Two removable magazines of microplates stand in this deck, 131 mm apart from front to rear, between chassis walls 184 mm apart; each bay bears a 50 N stack through two pawl blocks hung beneath it, and a 7 N magazine. From a bay's middle and the level on which the magazine rests, its square-cornered legs measure 137.6 x 114.5 mm outside and reach 6 mm down, its four hooks must be pressed up to that level at 45 to 54 mm from the middle of the width, and its ears hang at 22.5 mm, 69 to 77 mm from the middle of the length and 47 to 57 mm from that of the width, where a sensor must see one. A lift rises through each bay with a plate 85.5 mm wide. It is 84.2 mm wide between its corners, which widen it to 92.8 mm from 58 mm off the middle of the length, with 3 mm fillets. The pawls, 49.4 mm wide, swing out to 72.2 mm from the middle; technicians seat magazines one-handed and often tilted, spills are wiped with ethanol, and we need 500 decks a year.

Both bays, their supports and the pawls' seats have to keep their places to each other, so I mill them in one piece from 6061 plate, 25 mm thick, and hard-anodise it against rubbing legs.

Each bay measures 138 x 115 mm, which leaves the legs 0.2 mm at each end and 0.25 mm at each side. Only the lowest 9.5 mm is that close. Above it the mouth is 2 mm wider all round, with a 1 mm chamfer, so that a tilted magazine finds its way in and doesn't wedge. A 9 mm cutter relieves the corners for the square legs.

Sills 3 mm thick along the long sides carry the magazine and press its hooks open. They stop 2.15 mm short of the lift's sides and 1.5 mm short of its plate; the tightest place is at their ends, where they clear the lift's corners by 0.8 mm. Notches at the ends, 66 mm wide, leave the open pawls 0.8 mm.

Beside the raised part a ledge takes the pawl blocks' screws from above. The sensors are threaded into the rim under the ears. The rims along the bays' long sides are 5 mm lower in the middle.

The part in FreeCAD (millimetres):

```python
"""Deck. x = 0 is the middle of the chassis, y = 0 the product's front face; heights count from the bench, and the magazines rest at BAY_SILL."""

import math

import FreeCAD as App
import Part
from FreeCAD import Vector

UP, DOWN = Vector(0, 0, 1), Vector(0, 0, -1)
BOTH = (-1, 1)
Y_IN, Y_OUT = 252, 383  # middle of the plate in the input bay and in the output bay
SHEET, SIDE_T, HALF = 1.5, 3, 95  # panels, walls, half the width over the walls
INSIDE = HALF - SIDE_T
DECK_Z0, DECK_LEDGE, DECK_Z1, DECK_HALF, DECK_Y = 155, 164.5, 180, 83, (162, 458)
BAY_L, BAY_W, BAY_NOTCH, BAY_SILL, SILL_HALF, BAY_R = 138, 115, 73, 158, 57, 4.5  # inside of a bay
MOUTH, MOUTH_CHAMFER, SILL_Y = 2, 1, 44.25  # above the ledge a bay is so much wider all round, so that a tilted magazine doesn't wedge
RIM_NOTCH = (33, 5)  # half width and depth, across the deck's rims
Z_HOUSING = DECK_LEDGE + SHEET
PAWL_SETTER = (87, 9.5)  # the set screw that stops the shut pawl, and so sets its tip to a gauge
SENSOR = 5
SENSOR_HOLD = 8


def at(point, way=UP):
    """A place whose z axis points along way."""
    return App.Placement(Vector(*point), App.Rotation(UP, way))


BAYS = [at((0, Y_IN, 0)), at((0, Y_OUT, 0))]
SIDES = [bay * App.Placement(Vector(), App.Rotation(UP, turn)) for bay in BAYS for turn in (0, 180)]  # right then left of each bay
MAGAZINE_SENSORS = [bay * at((-75.5, 51.5, DECK_Z1)) for bay in BAYS]  # under an end bar's ear; no motor has current unless both see theirs
SCREWS = {
    "Deck screw": ("ISO7380 M4x10", [at((i * HALF, y, 159.5), Vector(i, 0, 0)) for i in BOTH for y in (185, 318, 440)]),
    "Pawl block screw": ("ISO4762 M3x16", [side * at((87, i * 15, DECK_LEDGE)) for side in SIDES for i in BOTH]),
    "Housing top screw": ("ISO7380 M3x8", [at((i * 40, 452, Z_HOUSING)) for i in BOTH]),
}
PITCH = {3: 0.5, 4: 0.7}
CLEARANCE = {3: 3.4, 5: 5.5}


def screw_size(standard):
    """Diameter and length."""
    return [float(n) for n in standard.split()[1].lstrip("M").split("x")]


def copies(shape, places):
    """The shape at each of these places."""
    return [shape.transformed(p.toMatrix()) for p in places]


def block(x0, x1, y0, y1, z0, z1):
    return Part.makeBox(x1 - x0, y1 - y0, z1 - z0, Vector(x0, y0, z0))


def rounded(length, width, r, z):
    """The outline of a rectangle with round corners, centred on the z axis."""
    x, y = length / 2, width / 2
    k = r * (1 - math.sqrt(0.5))
    corners = [
        (Vector(x, y - r, z), Vector(x - k, y - k, z), Vector(x - r, y, z)),
        (Vector(-x + r, y, z), Vector(-x + k, y - k, z), Vector(-x, y - r, z)),
        (Vector(-x, -y + r, z), Vector(-x + k, -y + k, z), Vector(-x + r, -y, z)),
        (Vector(x - r, -y, z), Vector(x - k, -y + k, z), Vector(x, -y + r, z)),
    ]
    edges = []
    for i, corner in enumerate(corners):
        edges.append(Part.Arc(*corner).toShape())
        edges.append(Part.LineSegment(corner[2], corners[(i + 1) % 4][0]).toShape())
    return Part.Wire(edges)


def rounded_block(length, width, r, z0, z1):
    return Part.Face(rounded(length, width, r, z0)).extrude(Vector(0, 0, z1 - z0))


def drill(shape, places, d, depth):
    return shape.cut(copies(Part.makeCylinder(d / 2, depth, Vector(0, 0, -depth)), places))


def clear(shape, name):
    """Clearance holes for these screws."""
    standard, places = SCREWS[name]
    d, length = screw_size(standard)
    return drill(shape, places, CLEARANCE[d], length)


def tap(shape, name, past=3):
    """Threads for these screws, so many pitches past their tips."""
    standard, places = SCREWS[name]
    d, length = screw_size(standard)
    return drill(shape, places, d, length + past * PITCH[d])


deck = block(-INSIDE, INSIDE, *DECK_Y, DECK_Z0, DECK_LEDGE)
rim = rounded_block(2 * DECK_HALF, Y_OUT - Y_IN + BAY_W + 10, 8, DECK_LEDGE, DECK_Z1)
deck = deck.fuse(rim.translated(Vector(0, (Y_IN + Y_OUT) / 2, 0))).removeSplitter()

bay = block(-BAY_L / 2, BAY_L / 2, -BAY_W / 2, BAY_W / 2, DECK_Z0, DECK_Z1)
notch = rounded_block(2 * BAY_NOTCH, 66, BAY_R, DECK_Z0, DECK_Z1)  # room for the pawls
reliefs = [
    Part.makeCylinder(BAY_R, DECK_Z1 - DECK_Z0, Vector(i * (BAY_L / 2 - 3), j * (BAY_W / 2 - 3), DECK_Z0))
    for i in BOTH for j in BOTH
]  # relieved corners
bay = bay.multiFuse([notch] + reliefs).removeSplitter()
deck = deck.cut(copies(bay, BAYS))

# mouths
mouth_l, mouth_w = BAY_L + 2 * MOUTH, BAY_W + 2 * MOUTH
mouth = rounded_block(mouth_l, mouth_w, BAY_R, DECK_LEDGE, DECK_Z1)
deck = deck.cut(copies(mouth, BAYS))
chamfer = Part.makeLoft([
    rounded(mouth_l, mouth_w, BAY_R, DECK_Z1 - MOUTH_CHAMFER),
    rounded(mouth_l + 2 * MOUTH_CHAMFER, mouth_w + 2 * MOUTH_CHAMFER, BAY_R + MOUTH_CHAMFER, DECK_Z1),
], True, True)
deck = deck.cut(copies(chamfer, BAYS))
deck = deck.cut(block(-RIM_NOTCH[0], RIM_NOTCH[0], *DECK_Y, DECK_Z1 - RIM_NOTCH[1], DECK_Z1))

# sills: they carry the magazine and press its hooks open
wall_y = BAY_W / 2
foot_x = SILL_HALF + BAY_R
k = BAY_R * math.sqrt(0.5)
right_foot, left_foot = Vector(foot_x, wall_y, DECK_Z0), Vector(-foot_x, wall_y, DECK_Z0)
right_end, left_end = Vector(SILL_HALF, wall_y - BAY_R, DECK_Z0), Vector(-SILL_HALF, wall_y - BAY_R, DECK_Z0)
sill = Part.Wire([
    Part.Arc(left_foot, Vector(-foot_x + k, wall_y - BAY_R + k, DECK_Z0), left_end).toShape(),
    *Part.makePolygon([left_end, Vector(-SILL_HALF, SILL_Y, DECK_Z0), Vector(SILL_HALF, SILL_Y, DECK_Z0), right_end]).Edges,
    Part.Arc(right_end, Vector(foot_x - k, wall_y - BAY_R + k, DECK_Z0), right_foot).toShape(),
    Part.LineSegment(right_foot, left_foot).toShape(),
])
sill = Part.Face(sill).extrude(Vector(0, 0, BAY_SILL - DECK_Z0))
deck = deck.multiFuse(copies(sill, SIDES)).removeSplitter()

deck = tap(deck, "Deck screw")
deck = tap(deck, "Housing top screw", past=8)
deck = clear(deck, "Pawl block screw")
deck = drill(deck, [side * at((*PAWL_SETTER, DECK_LEDGE)) for side in SIDES], CLEARANCE[3], DECK_LEDGE - DECK_Z0)  # for the key
deck = drill(deck, MAGAZINE_SENSORS, SENSOR, SENSOR_HOLD)
deck = drill(deck, [at((p.Base.x, p.Base.y, DECK_Z0), DOWN) for p in MAGAZINE_SENSORS], CLEARANCE[SENSOR], DECK_Z1 - DECK_Z0 - SENSOR_HOLD)

result = deck.removeSplitter()
Part.show(result)
```
